Six brass M6 studs stand in a row on a plastic terminal block, 25.4 mm apart. Connect all six. Up to 10 A enters at one stud and spreads over the others, continuously, in air that may pass 100 C.

The bar lies on the studs' round seats, 14 mm across and 2 mm above the block's top, which is 152 x 25 mm. Stay within that top, since earthed bolts stand beyond its ends. Cable lugs, washers 18 mm across and nuts go on above. Two blocks in each unit take a bar. On one of them, flat links also run from the bar to a second row of studs, on a third block without a bar, where they lie on a cable lug 1 mm thick on an equally high seat. They have to lie level. 1,200 a year.

The level links settle the thickness: the lug at their far end is 1 mm, so the bar is 1 mm too. The current allows it. At a hole, (16 - 6.6) x 1 = 9.4 mm2 of copper carries 10 A, about 1.1 A/mm2.

The bar is 16 mm wide, so it covers the 14 mm seats and is clamped metal to metal, not on the plastic. It runs 8 mm past the outer studs, which makes it 143 mm long and keeps it inside the block's 152 mm. The six holes are 6.6 mm, so that small errors in the moulded row of studs don't stop it dropping on.

Bare copper would tarnish in warm air and its joints would slowly get worse, so it is brushed and tin plated, 8 µm thick. Laser cutting suits 1,200 flat pieces a year. The corners have a 2 mm radius.

The model, in build123d:

```python
"""Bus bar."""

from build123d import *

CORNER_R = 2
POLES = 6
POLE_PITCH = 25.4
BAR_W = 16
BAR_HOLE = 6.6
BAR_L = (POLES - 1) * POLE_PITCH + BAR_W
POLE_Y = [(i - (POLES - 1) / 2) * POLE_PITCH for i in range(POLES)]
BAR_T = 1  # as thick as an M6 lug, so that a tap link lies level on both
length = BAR_W
width = BAR_L
corner = CORNER_R
t = BAR_T
holes = [(0, y) for y in POLE_Y]
d = BAR_HOLE

with BuildPart() as blank:
    with BuildSketch():
        RectangleRounded(length, width, corner)
        if holes:
            with Locations(*holes):
                Circle(d / 2, mode=Mode.SUBTRACT)
    extrude(amount=t)

result = blank.part
```
